Customers bolt their grippers to this flange, which also closes the wet end of a robot arm. Take the gripper's seat as z = 0, with the arm at minus z.

- Gripper side, to ISO 9409-1-50-4-M6: 63 mm pilot, 5 mm high; 31.5 mm recess, 6 mm deep; four M6 on a 50 mm circle from 45°; 6 mm pin hole on that circle at 0°. Screws enter up to 8.4 mm.
- Arm side: a housing 80 mm across, with its end face at z −10 and a 65 mm bore. It has eight M3 threads on a 72 mm circle, every 45° from 22.5°, and a 3 mm pin 37 mm out at 0°, standing 2 mm proud. A 65 × 1 O-ring lies in a step at the bore's mouth.
- Load: 10 kg, and 110 N m of twist in a stop.
- No water may pass (IP67).
- 3,000 a year.

Water decides this part: no hole may lead from the gripper's side into the housing. The M6 threads are blind, 10 mm deep for screws that enter 8.4. A 2.5 mm spigot, which centres the flange in the 65 mm bore, also makes the middle 12.5 mm thick, so 2.5 mm stays closed under each thread. The M3 holes and the hole for the 3 mm pin do go through, but they lie outside the O-ring.

The fixing screws are countersunk into the 5 mm rim. Their 6.7 mm heads on the 72 mm circle begin 32.6 mm from the axis, just outside the 31.5 mm radius of the pilot, so they stay clear of the gripper's seat. Eight M3 at 2 N m clamp with about 3.3 kN each and hold 8 × 3,300 × 0.15 × 0.036 = 143 N m by friction, against 110.

I turn it from 6061-T6 bar, drill and mill the holes, and anodise it black. The M6 holes must end flat at 10 mm, so they are finished with an end mill and their threads are milled, full for at least 9 mm. Drilled and tapped, they could let water in: for the same 9 mm of full thread a tap needs about 2 mm more for its lead, and the 5 mm drill 1.5 mm for its point, which makes 12.5 mm, the flange's whole thickness.

The part in FreeCAD (millimetres):

```python
"""Tool flange."""

import math
import FreeCAD as App
import Part
from FreeCAD import Vector

CLEAR = {2: 2.2, 2.5: 2.7, 3: 3.4, 4: 4.5, 5: 5.5, 6: 6.6, 8: 9, 10: 11}
SINK = 2.24  # head of an ISO 10642 screw, in diameters
PILOT_PLAY = 0.04
LEAD_IN = 0.5
CLOCK_HOLE = 3.1
RIM_N = 8
TOOL_END_D = 80
TOOL_ROOM_D = 65
FLANGE_T = 10
FLANGE_SPIGOT = 2.5
FLANGE_SCREW_PCD = 72
FLANGE_M = 3
ISO_PILOT, ISO_PILOT_H, ISO_RECESS, ISO_RECESS_H, ISO_PCD, ISO_M, ISO_PIN, ISO_THREAD = 63, 5, 31.5, 6, 50, 6, 6, 10  # ISO 9409-1-50-4-M6
ISO_SCREWS_AT = (45, 135, 225, 315)
FLANGE_PIN_AT = Vector(37, 0, 0)
DOWN = Vector(0, 0, -1)


def polar(pcd, angles, z=0):
    return [Vector(pcd / 2 * math.cos(math.radians(a)), pcd / 2 * math.sin(math.radians(a)), z) for a in angles]


def spaced(count, start=0):
    return [start + 360 * k / count for k in range(count)]


def chamfered(profile):
    """The corners (diameter, z) of a turned outline; a third number chamfers that corner."""
    points = []
    for before, corner, after in zip(profile[-1:] + profile[:-1], profile, profile[1:] + profile[:1]):
        if len(corner) == 2:
            points.append(corner)
            continue
        for d, z, *_ in (before, after):
            share = corner[2] / math.hypot((d - corner[0]) / 2, z - corner[1])
            points.append((corner[0] + (d - corner[0]) * share, corner[1] + (z - corner[1]) * share))
    return points


def turned(profile):
    points = [Vector(d / 2, 0, z) for d, z in chamfered(profile)]
    face = Part.Face(Part.makePolygon(points + points[:1]))
    return face.revolve(Vector(0, 0, 0), Vector(0, 0, 1), 360)


def tool_flange_profile():
    spigot, back = TOOL_ROOM_D - PILOT_PLAY, -FLANGE_T - FLANGE_SPIGOT
    return [(0, back), (spigot, back, 0.3), (spigot, -FLANGE_T), (TOOL_END_D, -FLANGE_T, 0.3), (TOOL_END_D, -ISO_PILOT_H, 0.3), (ISO_PILOT, -ISO_PILOT_H), (ISO_PILOT, 0, LEAD_IN), (0, 0)]


flange = turned(tool_flange_profile())
flange = flange.cut(turned([(0, 0), (ISO_RECESS + 2 * LEAD_IN, 0), (ISO_RECESS, -LEAD_IN), (ISO_RECESS, -ISO_RECESS_H), (0, -ISO_RECESS_H)]))

through = 2 * FLANGE_T
holes = [Part.makeCylinder(ISO_M / 2, ISO_THREAD, p, DOWN) for p in polar(ISO_PCD, ISO_SCREWS_AT)]
holes.append(Part.makeCylinder(ISO_PIN / 2, ISO_RECESS_H, Vector(ISO_PCD / 2, 0, 0), DOWN))
holes.append(Part.makeCylinder(CLOCK_HOLE / 2, through, FLANGE_PIN_AT, DOWN))
head_r = SINK * FLANGE_M / 2
for p in polar(FLANGE_SCREW_PCD, spaced(RIM_N, 180 / RIM_N), -ISO_PILOT_H):
    shank = Part.makeCylinder(CLEAR[FLANGE_M] / 2, through, p, DOWN)
    head = Part.makeCone(head_r, 0, head_r, p, DOWN)  # 90 degree countersink
    holes.append(shank.fuse(head))
for hole in holes:
    flange = flange.cut(hole)

result = flange
Part.show(result)
```
